One block at each wheel of an outdoor rover, 100 a year, carries gearmotor and wheel bearing under a foot plate. Stations run outward along the wheel's axis from the gearbox's face, which has a 22 mm pilot and four M3 threads on a 28 mm circle: the 37 × 10 mm bearing lies from 8 to 18 mm with a 33 mm circlip just inside it, a screwed cover with a 37 mm O-ring closes the block at 20.5 mm, and a 43 mm seat 6 mm deep at −21 mm takes the tube round the 36 mm motor. The foot plate lies 29.5 mm above the axis, is 57 mm wide, ends at 1 mm and has M4 screws 21 mm to each side at −15.5 and −4.5 mm; beyond it turns a rim 96 mm inside, where stones get in, and the tyre, 49 mm out and 80 mm in radius, brings 145 N upward and 80 N sideways.

Bearing, gearbox and wheel must share one axis, so I mill the block from 6061 bar and cut nose, bearing seat and pilot in one set-up.

A 3 mm web holds the gearbox, with its screws on the bearing's side. A 34.5 mm relief clears their heads and the circlip and leaves a shoulder for the 37.012 mm seat, into which the bearing slides by hand. When cover and hub are out, the motor's screws lie open.

Under the foot plate the block is 57 mm wide with a flat top. Where it enters the rim it becomes a round 55 mm nose, so that stones find no wedge. The nose has just room for four M3 threads on a 48 mm circle, outside the O-ring's 41 mm recess.

About the foot plate's end the load turns with 145 × 0.048 + 80 × 0.1095 = 15.7 N m. The inner two of the four M4 screws then take about 430 N each, which M4 threads in 6061 hold easily.

The part in CadQuery (millimetres):

```python
"""Bearing block. With cover and hub drawn out, the gearbox's screws lie open at the bottom of the bearing's seat.

Z runs outward along the wheel's axis from the block's inner end, so the gearbox's face is at z = 21; Y points up to the foot plate.
The stations in the constants count from the rover's middle plane, with the gearbox's face at 196.
"""

import math
import cadquery as cq

CLEAR = {3: 3.4, 4: 4.5, 5: 5.5, 6.35: 6.8}
PITCH = {3: 0.5, 4: 0.7, 5: 0.8, 6: 1, 6.35: 1.27, 8: 1.25}
EDGE, SMALL_EDGE = 0.5, 0.3  # lead-in chamfers
BLOCK_R, BLOCK_TOP, BLOCK_SCREWS, BLOCK_TAP = 23.5, 29.5, 21, 10
FOOT_HALF = 28.5
FOOT_SPAN = (92, 197)
FOOT_SCREW_Y = (98.5, 116, 180.5, 191.5)
MOTOR_BORE = 38.1
SPIGOT_D = 43
SPIGOT_LENGTH = 6
RING_GROOVE = (1.15, 2)
BEARING_BLOCK, BLOCK_NOSE_D = (175, 216.5), 55  # round where it enters the rim, so that no stone finds a wedge
GEARBOX_FACE, BLOCK_WEB, BEARING_Y, BEARING_RELIEF = 196, 3, 204, 34.5
WHEEL_BEARING = (25, 37, 10)
COVER_CIRCLE = 48
COVER_TAP = 8
COVER_RING_D = 41
MOTOR_PILOT = 22
MOTOR_CIRCLE = 28


def tangent(corner, centre, radius, turn):
    """Where a line from the corner touches the circle; turn 1 passes it on the left."""
    dx, dy = corner[0] - centre[0], corner[1] - centre[1]
    angle = math.atan2(dy, dx) - turn * math.acos(radius / math.hypot(dx, dy))
    return centre[0] + radius * math.cos(angle), centre[1] + radius * math.sin(angle)


def block_head(length, radius=BLOCK_R, top=BLOCK_TOP, half=FOOT_HALF, corner=1):
    """Round below, with straight flanks up to a flat top."""
    x, y = tangent((half, top), (0, 0), radius, 1)
    return (
        cq.Workplane("XY")
        .moveTo(x, y)
        .lineTo(half, top)
        .lineTo(-half, top)
        .lineTo(-x, y)
        .threePointArc((0, -radius), (x, y))
        .close()
        .extrude(length)
        .edges("|Z")
        .edges(">Y")
        .fillet(corner)
    )


def tapped(d, depth, mouths):
    """Blind threads below a workplane's points, with the core hole running on."""
    thread = mouths.circle(d / 2).extrude(-depth)
    core = mouths.circle((d - PITCH[d]) / 2).extrude(-(depth + 3 * PITCH[d]))
    return thread.union(core)


BEARING_BLOCK_LENGTH = BEARING_BLOCK[1] - BEARING_BLOCK[0]
BEARING_BLOCK_TAPS = [(y - BEARING_BLOCK[0], x) for y in FOOT_SCREW_Y[2:] for x in (-BLOCK_SCREWS, BLOCK_SCREWS)]
HEAD_LENGTH, WEB_FOOT, SEAT_FLOOR = (y - BEARING_BLOCK[0] for y in (FOOT_SPAN[1], GEARBOX_FACE, BEARING_Y))
WEB_TOP, PILOT_BORE, BEARING_SEAT = WEB_FOOT + BLOCK_WEB, MOTOR_PILOT + 0.03, WHEEL_BEARING[1] + 0.012  # H7: the standing ring slides in by hand
RING_FLOOR = BEARING_BLOCK_LENGTH - RING_GROOVE[0]

nose = (
    cq.Workplane("XY", origin=(0, 0, HEAD_LENGTH))
    .circle(BLOCK_NOSE_D / 2)
    .extrude(BEARING_BLOCK_LENGTH - HEAD_LENGTH)
)

# The stepped central bore, as a turned profile of (radius, z)
bore = (
    cq.Workplane("XZ")
    .polyline([
        (0, 0),
        (SPIGOT_D / 2 + EDGE, 0),
        (SPIGOT_D / 2, EDGE),
        (SPIGOT_D / 2, SPIGOT_LENGTH),
        (MOTOR_BORE / 2, SPIGOT_LENGTH),
        (MOTOR_BORE / 2, WEB_FOOT),
        (PILOT_BORE / 2, WEB_FOOT),
        (PILOT_BORE / 2, WEB_TOP),
        (BEARING_RELIEF / 2, WEB_TOP),
        (BEARING_RELIEF / 2, SEAT_FLOOR),
        (BEARING_SEAT / 2, SEAT_FLOOR),
        (BEARING_SEAT / 2, RING_FLOOR - SMALL_EDGE),
        (BEARING_SEAT / 2 + SMALL_EDGE, RING_FLOOR),
        (COVER_RING_D / 2, RING_FLOOR),
        (COVER_RING_D / 2, BEARING_BLOCK_LENGTH),
        (0, BEARING_BLOCK_LENGTH),
    ])
    .close()
    .revolve(360, (0, 0), (0, 1))
)

motor_holes = cq.Workplane("XY").polarArray(MOTOR_CIRCLE / 2, 45, 360, 4).circle(CLEAR[3] / 2).extrude(WEB_TOP)
cover_screws = cq.Workplane("XY", origin=(0, 0, BEARING_BLOCK_LENGTH)).polarArray(COVER_CIRCLE / 2, 45, 360, 4)
foot_screws = cq.Workplane("ZX", origin=(0, BLOCK_TOP, 0)).pushPoints(BEARING_BLOCK_TAPS)

result = (
    block_head(HEAD_LENGTH)
    .union(nose)
    .cut(bore)
    .cut(motor_holes)
    .cut(tapped(3, COVER_TAP, cover_screws))
    .cut(tapped(4, BLOCK_TAP, foot_screws))
)
```
